The middle of a long cabinet must not sink, because its doors have only 3 mm of gap. This beam runs under the cabinet at mid depth, between two legs whose inner faces are 1,192 apart. Assume that it takes the whole load alone: 1,000 N at each of two points, 355 from the ends. It may sink 2 mm at those points when new.

Both legs are the same piece, turned face to face. Each offers four 8 x 30 dowels, standing out 19, at 10 either side of the beam's centre line, 23 and 87 below the cabinet. Each also has a connecting bolt 55 down, 11 off the centre line: to the rear at the right end, to the front at the left. The bolt's head reaches 34 in, to a 15 x 13.5 cam.

There is room for 120 in height. It stands in shadow. 2,000 a year.

Stiffness grows with the cube of the height, so I use most of the room: pine, 40 wide and 110 high. With E about 10,000 N/mm², two loads of 1,000 N sink it 1.0 mm. The bending stress is 355 Nm over 80,700 mm³, or 4.4 N/mm², which is low for pine.

The bolts lie on opposite sides of the centre line at the two ends, so one cam goes in from the rear face and the other from the front. Each bolt then runs 9 mm inside its cam's face, as the cam needs. Cam bores are 13.5 deep, 34 from the ends, and meet 8 mm bolt bores.

Four dowel holes at each end, 20 deep, carry the shear and keep the beam upright. Planed stock is cut to length, its long edges are rounded 1.5 mm, and it is bored and varnished.

The part in CadQuery (millimetres):

```python
"""Beam. Its top lies at z = 0. The two cams go in from opposite faces, so that both legs are alike."""

import cadquery as cq

WIDTH = 1500
BOARD = 18
EASE = 1.5  # radius on the edges
LEG_T = 3 * BOARD
LEG_INSET = 100
BEAM_T, BEAM_H = 40, 110  # pine beam between the legs: it carries the dividers, so that the doors keep their gap
PITCH = 32
DOWEL_D = 8
DOWEL_L = 30
DOWEL_IN_FACE = 11
BEAM_DOWEL_SPANS = (20, 2 * PITCH)  # across and up
CAM_D, CAM_H, CAM_REACH, CAM_AXIS = 15, 13.5, 34, 9  # 15 mm cam, 34 mm bolt
BOLT_BORE = 8
END_ROOM = 1  # a blind hole is this much deeper than what goes into it


def pair(span):
    return (-span / 2, span / 2)


HANDS = (-1, 1)
LEG_X = WIDTH / 2 - LEG_INSET - LEG_T
BEAM_DOWELS = [(y, z - BEAM_H / 2) for y in pair(BEAM_DOWEL_SPANS[0]) for z in pair(BEAM_DOWEL_SPANS[1])]

beam = (
    cq.Workplane("XY", origin=(0, 0, -BEAM_H / 2))
    .box(2 * LEG_X, BEAM_T, BEAM_H)
    .edges("|X")
    .fillet(EASE)
)

for s in HANDS:
    cam = (
        cq.Workplane("XZ", origin=(s * (LEG_X - CAM_REACH), s * BEAM_T / 2, -BEAM_H / 2))
        .circle(CAM_D / 2)
        .extrude(s * CAM_H)
    )
    end = cq.Workplane("YZ", origin=(s * LEG_X, 0, 0))
    bolt = (
        end.center(s * (BEAM_T / 2 - CAM_AXIS), -BEAM_H / 2)
        .circle(BOLT_BORE / 2)
        .extrude(-s * CAM_REACH)
    )
    dowels = (
        end.pushPoints(BEAM_DOWELS)
        .circle(DOWEL_D / 2)
        .extrude(-s * (DOWEL_L - DOWEL_IN_FACE + END_ROOM))
    )
    beam = beam.cut(cam).cut(bolt).cut(dowels)

result = beam
```
